Please design the left fine focus knob of a bench microscope. One turn moves the stage by 0.196 mm, and users must be able to set 2 microns with their fingertips and see how far they have gone.

The knob sits on the end of a steel shaft, which steps down from 3 to 2.8 mm; take that step as zero. The 2.8 mm end is knurled, 6.7 mm long, with a flat 1.1 mm from the axis. A spring washer 6 mm across presses outward on the knob at zero with 6 N. Behind it lies a disc whose screw heads, 20 to 25 mm from the axis, stand out to 1.3 mm. The coarse knob beside it is 60 mm across, and its rim must stay free for the fingers.

Students may force this knob with 0.1 N m. It is wiped with 70% ethanol every day. 3,000 are needed a year.

Two microns are 2 / 196 x 360 = 3.7 degrees. At a rim of about 45 mm that is 1.4 mm of movement, which a fingertip can control, and the coarse knob still stands out 7.5 mm all round. Fifty ticks near the rim mark 3.9 microns each. They can only be read against a mark that stands still. The coarse knob does so while this one turns, but it bears no mark yet. I have asked its designer for an index line across its rim, 0.6 mm wide and 0.3 mm deep; it must be there before the knobs are made.

The hub is pressed on the shaft by 0.04 mm and so stays under strain. ABS strained like this can crack when wiped with alcohol, so I mould the knob in acetal. At 0.1 N m the flat alone would see up to 3 x 100 / (6.7 x 0.87²) = 59 MPa. That is high for acetal; the knurl has to share it, and this is to be tested.

The hub stands 2.2 mm out of the rim to meet the washer, which leaves the rim 0.9 mm clear of the screw heads. The shell is hollow, with walls of about 2.6 mm and an end of 2.5 mm. The thirty grip flutes run out at the closed end, and the outside narrows toward it to 41 mm, so that the mould draws. The ticks must draw too. If they stopped 4.9 mm from the rim, short of the flutes, they would still be 0.15 mm deep there, and the mould would catch on the plastic beyond them. So they run on at the rim's slope, in among the flutes, and come out of the grip, which narrows faster, by themselves 7.6 mm from the rim.

The part in CadQuery (millimetres):

```python
"""Left fine knob. z = 0 is its open rim and z runs to the closed end; the shaft's step lies at z = -2.2."""

import cadquery as cq

PRESS = 0.04
KNOB_WALL = 2.2
FINE_FLAT = 1.1
FINE_END = 2.8
FINE_TICKS = 50

# Outside (diameter, z) from the rim up
outside = [(45, 0), (44.6, 4), (41, 21)]
(d0, _), (d1, z1), (d2, high) = outside
top = 2.5
room = high - top

# hub (outside, bore, flat, from, to); flutes (count, width, from, to)
across, bore, flat, hub_z0, hub_z1 = 6.5, FINE_END - PRESS, FINE_FLAT, -2.2, 4.5
count, width, f0, f1 = 30, 2.6, 5, 21


def d_at(z):
    """The outside diameter of the grip at a height."""
    return d1 + (d2 - d1) * (z - z1) / (high - z1)


def spun(points):
    """A solid of revolution about z from a closed (diameter, z) section."""
    section = [(d / 2, z) for d, z in points]
    return cq.Workplane("XZ").polyline(section).close().revolve(360, (0, 0, 0), (0, 1, 0))


def flute(count, d0, z0, d1, z1, width, depth=0.5):
    """Grip flutes or ticks along a cone, the first half a step from +x."""
    a, b = (cq.Vector(d / 2 + width / 2 - depth, 0, z) for d, z in ((d0, z0), (d1, z1)))
    rod = cq.Solid.makeCylinder(width / 2, (b - a).Length, a, b - a)
    return cq.Compound.makeCompound(
        [rod.rotate((0, 0, 0), (0, 0, 1), (k + 0.5) * 360 / count) for k in range(count)]
    )


def flatted(d, flat, z0, z1):
    """The seat for a shaft's end with one flat, toward +x."""
    grip = z0 + 0.3
    wider = 0.01 * (grip - z0)
    beyond_flat = (
        cq.Workplane("XZ")
        .polyline([(flat + wider, z0), (d, z0), (d, z1), (flat, z1), (flat, grip)])
        .close()
        .extrude(d, both=True)
    )
    return spun([(0, z0), (d + 2 * wider, z0), (d, grip), (d, z1), (0, z1)]).cut(beyond_flat)


knob = spun([(0, 0), *outside, (0, high)]).faces(">Z").edges().fillet(0.8)
knob = knob.cut(flute(count, d_at(f0), f0, d_at(f1 + 1), f1 + 1, width))

cavity_d0 = min(d_at(f0) + 0.04 * f0, d0) - 2 * KNOB_WALL - 0.4
cavity_d1 = d_at(room) - 2 * KNOB_WALL - 0.4
knob = knob.cut(spun([(0, 0), (cavity_d0, 0), (cavity_d1, room), (0, room)]))

hub_end = across + 0.04 * (room - hub_z0)
knob = (
    knob.union(spun([(0, hub_z0), (across, hub_z0), (hub_end, room), (0, room)]))
    .cut(flatted(bore, flat, hub_z0, hub_z1))
    .cut(spun([(0, hub_z1), (1.9 * flat, hub_z1), (1.9 * flat - 0.3, room), (0, room)]))
)

# A tick every 4 microns. They keep the rim's slope and so come out of the grip at z = 7.6, which lets the mould draw
tick_z0, tick_z1 = 1, 8
tick_d1 = d0 - (d0 - d1) / z1 * (tick_z1 - tick_z0)
knob = knob.cut(flute(FINE_TICKS, d0, tick_z0, tick_d1, tick_z1, 0.6, 0.25))

result = knob
```
